This is the junction of a hand-held pressure tester: gas at 20.7 bar comes in from a quick coupler, goes on to a gauge, and can be let out at the side by a release valve.

Origin: the face that the coupler seats on, with z toward the gauge.
- Coupler: M10 x 0.75 female, 7.7 mm of thread, 23 long, rim 18 across. Its locked plug ends 6.5 mm before the seat face, and the part should stop it 0.1 mm further in.
- Gauge: taper R1/8 male, entering 5.5 mm.
- Release valve, at right angles: a nipple with thread 8V1 (7.7 x 0.794) to 4.5 mm deep and a 6.5 mm nose ending 7.35 deep in a 118 degree cone. Beyond it a valve core, 3.1 across, reaches 13.7 deep when pressed. Outside, a 9 mm round cap needs a flat to land on.

A user may also push 150 N through it along z. 30,000 a year.

The cap wants a flat at least 9 mm wide. Hexagon bar 16 across flats has flats of 9.2, needs no milling for them and gives a spanner its hold, so I turn the body from that in C360 brass and nickel plate it.

The nipple is 6.4 mm long. That sets the plug's stop 0.1 past its locked place, and it takes the 150 N on its end. A relief at its root lets the coupler seat flat.

The release port is centred 5.3 mm from the seat face, which leaves 0.8 between the cap and the coupler's rim. It is drilled 7 mm with a 118 degree floor for the nipple's nose. Beyond, a 5 mm pocket runs 13.2 deep plus its point. It clears the core's pin and leaves 0.95 mm round the barrel, so gas from the 4 mm main bore can pass to the gauge.

At 22 mm long, the body has room for 8 mm of Rp1/8 thread behind the port.

The part in CadQuery (millimetres):

```python
"""Valve body."""

from math import cos, radians, tan
import cadquery as cq

R18 = (9.73, 0.907)
M10, V8 = (10, 0.75), (7.7, 0.794)  # M10 x 0.75, and the tyre valve thread 8V1 of ISO 4570
RELIEF = 1.3
BODY_AF = 16
BODY_L = 22
RELEASE_Z = 5.3
BODY_BORE, BODY_THREAD_L, BODY_DRILL_L, R18_DRILL = 4, 8, 9.5, 8.8
RELEASE_THREAD_L, RELEASE_DRILL_L, V8_DRILL = 5.7, 6.9, 7
POCKET_D, POCKET_L = 5, 13.2  # room for the core's valve
COUPLER_L = 23
BALL_Z = 4.5
PLUG_GROOVE_Z = 12
OVERTRAVEL = 0.1  # pushed home, the plug lands on the valve body's nipple while the balls still lie free in its groove
NIPPLE_L = COUPLER_L - BALL_Z - PLUG_GROOVE_Z - OVERTRAVEL


def point(d):
    """Length of a 118 degree drill point."""
    return d / 2 / tan(radians(59))


BODY = [(M10[0] - 1.2, -NIPPLE_L), (M10[0], 0.6 - NIPPLE_L), (M10[0], 0), (BODY_AF + 1, 0), (BODY_AF + 3, 0.5), (BODY_AF + 3, BODY_L - 1.6), (BODY_AF - 1.5, BODY_L)]
RELEASE_PORT = [(V8[0], 0), (V8[0], RELEASE_THREAD_L), (V8_DRILL, RELEASE_THREAD_L), (V8_DRILL, RELEASE_DRILL_L),
                (POCKET_D, RELEASE_DRILL_L + point(V8_DRILL - POCKET_D)), (POCKET_D, POCKET_L), (0, POCKET_L + point(POCKET_D))]


def turned(workplane, outline):
    """The solid of a turned outline of (diameter, length) about the workplane's y axis."""
    points = [(0, outline[0][1])] + [(d / 2, z) for d, z in outline]
    if outline[-1][0] > 0:
        points.append((0, outline[-1][1]))
    return workplane.polyline(points).close().revolve(360, (0, 0), (0, 1))


thread_end, drilled = BODY_L - BODY_THREAD_L, BODY_L - BODY_DRILL_L
relief = cq.Workplane("XY").circle(M10[0] / 2).circle(M10[0] / 2 - 0.6).extrude(-RELIEF)
bore = turned(cq.Workplane("XZ"), [(BODY_BORE, -NIPPLE_L), (BODY_BORE, drilled - point(R18_DRILL - BODY_BORE)), (R18_DRILL, drilled),
                                   (R18_DRILL, thread_end), (R18[0], thread_end), (R18[0], BODY_L)])
release_port = turned(cq.Workplane("XY", origin=(0, -BODY_AF / 2, RELEASE_Z)), RELEASE_PORT)

result = (
    cq.Workplane("XY")
    .workplane(offset=-NIPPLE_L)
    .polygon(6, BODY_AF / cos(radians(30)))
    .extrude(NIPPLE_L + BODY_L)
    .intersect(turned(cq.Workplane("XZ"), BODY))
    .cut(relief)
    .cut(bore)
    .cut(release_port)
)
```
